Four identical supports hold a cold chamber above the machinery of a laboratory cabinet. With 400 cabinets a year, that makes 1,600.

Each stands on a steel plinth and carries a sheet-steel deck whose underside is 543 mm higher. An M6 screw fixes the foot to the plinth, and an M6 stud points down from the deck. Both lie on one vertical axis, and both must be reached with a tool once the deck is on.

Chamber, microtome and casing above weigh up to 110 kg. Assume that on an uneven floor two supports take it all, so 110 × 9.81 / 2 = 540 N each.

In the tightest of the four places, a panel's sill lies 21 mm from the bolt axis on one side, and a bottle niche lies 28 mm from it on a side at right angles to that. Opposite the sill, a lagged pipe passes 22 mm from it. The fourth side is open. The space is dry, at room temperature and out of sight.

The risk in a support 543 mm long is buckling. A plain strip of 40 × 2 mm would give way at π² × 210,000 × 26.7 / 543² = 188 N, well under the 540 N asked for. One long edge is therefore folded over by 20 mm. The angle's least second moment is about 2,200 mm⁴, which lifts the figure to roughly 15 kN for a centred load.

The ends are the weaker spot, for there the fold stops and the web is a bare strip of 36 × 2 mm, with a section modulus of 24 mm³. Bolted flat, the flanges take the load where their bends begin, 3 mm from the middle of the web, and it bends the strip to 540 × 3 / 24 = 68 N/mm², well below yield. If a flange bore only at its bolt, 17 mm out, that would be 383 N/mm² and the strip would yield. Both flanges must therefore lie flat against plinth and deck, right up to the bend.

It is laser-cut and folded from 2 mm galvanised DX51D. The zinc is already on the sheet, and a hidden part needs no paint.

Both ends turn the same way as 30 mm flanges, each with a 6.6 mm hole for M6. The holes sit 18 mm from the outside of the web, inside the 21 mm allowed. That leaves 16 mm between bolt axis and web for a socket. The side fold stops 29 mm from each end, so the three bends stay clear of one another and the bolts can be reached.

Top and bottom holes share one axis, so the same part can face whichever way its place allows.

CAD program (CadQuery, mm):

```python
"""Upright. Z is measured from the ground, 95 below the foot; the bolt axis is at x = y = 0."""

from math import sqrt
import cadquery as cq

PLINTH_TOP = 95
PANEL = 2
DECK_Z = 640

ends = (PLINTH_TOP, DECK_Z - PANEL)
height = ends[1] - ends[0]
r = PANEL
bend = 2 * r  # outside radius of the bends

# Floor with the bottom and top flanges
p = (
    cq.Workplane("XZ", origin=(0, 20 - bend, 0))
    .moveTo(-18, ends[0])
    .rect(30, height, centered=False)
    .extrude(40 - bend)
    .edges("|Y and <X")
    .fillet(bend)
)
inside = (
    cq.Workplane("XZ", origin=(0, 20 - bend, 0))
    .moveTo(-18 + r, ends[0] + r)
    .rect(30 - r, height - 2 * r, centered=False)
    .extrude(40 - bend)
    .edges("|Y and <X")
    .fillet(r)
)
p = p.cut(inside)

# Side flange, 25 short of the floor at both ends
x, y = -18 + bend, 20 - bend  # centre of the bend
s = sqrt(0.5)
side = (
    cq.Workplane("XY", origin=(0, 0, ends[0] + bend + 25))
    .moveTo(-18, y)
    .threePointArc((x - bend * s, y + bend * s), (x, 20))
    .lineTo(2, 20)
    .lineTo(2, 20 - r)
    .lineTo(x, 20 - r)
    .threePointArc((x - r * s, y + r * s), (-18 + r, y))
    .close()
    .extrude(height - 2 * (bend + 25))
)
p = p.union(side)

# Holes through the bottom and top flanges
p = p.cut(cq.Workplane("XY").circle(6.6 / 2).extrude(DECK_Z))

result = p
```
